A drone's pod has a thin formed belly, and this floor must stiffen it and spread the loads of legs and payload. Measured forward from the firewall's front face, the leg bows bolt up from below on 26 by 84 mm patterns of M4 centred at 104 and 776, the payload's four M4 mounts stand on 136 by 100 mm at 557, its camera looks down at 571 and 8 mm to the right through a 66 mm window, and cross walls 3, 3 and 4 mm thick start at 73, 312 and 645 mm; the belly's flat is 140 mm wide, narrows to 112 in front and 120 behind, and ends at 841; its other fittings' holes must stay open. The rear legs push up with 460 N in a 3 g landing and the payload pulls with 80 N; fuel and damp may reach it, and 40 are built a year.

A flat plate with many accurate holes and slots is a laser job. Plywood of 4 mm is light for its stiffness and bonds well to the belly. Varnish keeps out fuel and damp.

The outline is 132 mm wide for most of its length, tapering to 100 mm in front and 112 mm behind, so it stays on the belly's flat and off the rounded edges. It is 839 mm long and stops just short of the firewall and of the front limit.

Each cross wall drops two tabs into slots 24.2 mm long, 45 mm either side of the middle. They set the walls' places while the glue cures.

Four large windows take out weight between the bolts, where the plate carries little. A 70 mm hole clears the camera's window, so that it can be bonded to the belly itself. Smaller holes pass the belly's other fittings and a drain.

CAD program (CadQuery, mm):

```python
"""Floor.

x points aft and y to the right; the firewall's front face is at x = 291, and the floor's underside lies on z = 0.
"""

import cadquery as cq

BOND = 0.18  # glue line
CLEAR = {2: 2.4, 3: 3.4, 4: 4.5, 5: 5.5, 6: 6.6}  # clearance holes
PLY, RIB_T = 4, 3  # plywood of the pod's frame, and of ribs and trays
NOSE_JOINT = -560
FULL_X = -395
TAPER_X = 220
POD_END = 297
FLOOR_HALF = 66
FIREWALL_T = 6
TAB_Y = 45
TAB_W = 24
BULKHEAD_X, FUEL_WALLS_X = -358, (-24, 215)  # the two walls close the tank's bay
LEGS = {"Front": (-485, 8), "Rear": (187, 33)}  # place on the belly, rake of the feet
LEG_BOLTS = (26, 84)
WHIPS = {"Control": (-262, -45, 134), "Telemetry": (-128, -45, 216)}  # x, y, length
RANGER_X, RANGER_PITCH = -58, 50
PAYLOAD_X = -266
PAYLOAD_PITCH = (136, 100)
PORT = (-280, 8)
WINDOW_D = 66
BOARD_X = -133
BOARD_PITCH = (70, 100)
TANK_X = 78
VENT = (160, 44)
DRIP = (159, 20)
SIDES = (-1, 1)  # left, right


def grid(a, b, x=0, y=0):
    """The corners of an a by b pattern about x, y."""
    return [(x + i * a / 2, y + j * b / 2) for i in SIDES for j in SIDES]


LEG_HOLES = [p for x, _ in LEGS.values() for p in grid(*LEG_BOLTS, x)]
PAYLOAD_HOLES, BOARD_HOLES = grid(*PAYLOAD_PITCH, PAYLOAD_X), grid(*BOARD_PITCH, BOARD_X)
RANGER_HOLES = [(RANGER_X + s * RANGER_PITCH / 2, 0) for s in SIDES]
BELLY_HOLES = ([(p, CLEAR[4]) for p in LEG_HOLES + [VENT, DRIP]] + [(p, CLEAR[3]) for p in BOARD_HOLES + RANGER_HOLES]
               + [((x, y), 6.5) for x, y, _ in WHIPS.values()] + [((RANGER_X, 0), 8)])
DRAINS = [(-545, 0), (260, 0)]

x0, x1 = NOSE_JOINT + 12, POD_END - FIREWALL_T - BOND
edge = [(x0, FLOOR_HALF - 16), (FULL_X - 60, FLOOR_HALF), (TAPER_X + 20, FLOOR_HALF), (x1, FLOOR_HALF - 10)]
floor = cq.Workplane("XY").polyline([(x, -y) for x, y in edge] + edge[::-1]).close().extrude(PLY)

for x, length, width in ((-414, 84, 64), (PAYLOAD_X + 60, 54, 72), (BOARD_X, 66, 66), (TANK_X - 4, 124, 84)):
    window = cq.Workplane("XY").box(length, width, PLY, centered=(True, True, False)).edges("|Z").fillet(16)
    floor = floor.cut(window.translate((x, 0, 0)))

floor = floor.faces(">Z").workplane(origin=(0, 0, 0))
for x, thick in ((BULKHEAD_X, PLY), *[(x, RIB_T) for x in FUEL_WALLS_X]):
    slots = [(x + thick / 2, s * TAB_Y) for s in SIDES]
    floor = floor.pushPoints(slots).rect(thick + 0.2, TAB_W + 0.2).cutBlind(-PLY)

for place, d in BELLY_HOLES + [(p, CLEAR[4]) for p in PAYLOAD_HOLES] + [(DRAINS[1], 10), (PORT, WINDOW_D + 4)]:
    floor = floor.pushPoints([place]).hole(d)
floor = floor.pushPoints([(x0, 0)]).hole(20)

result = floor
```
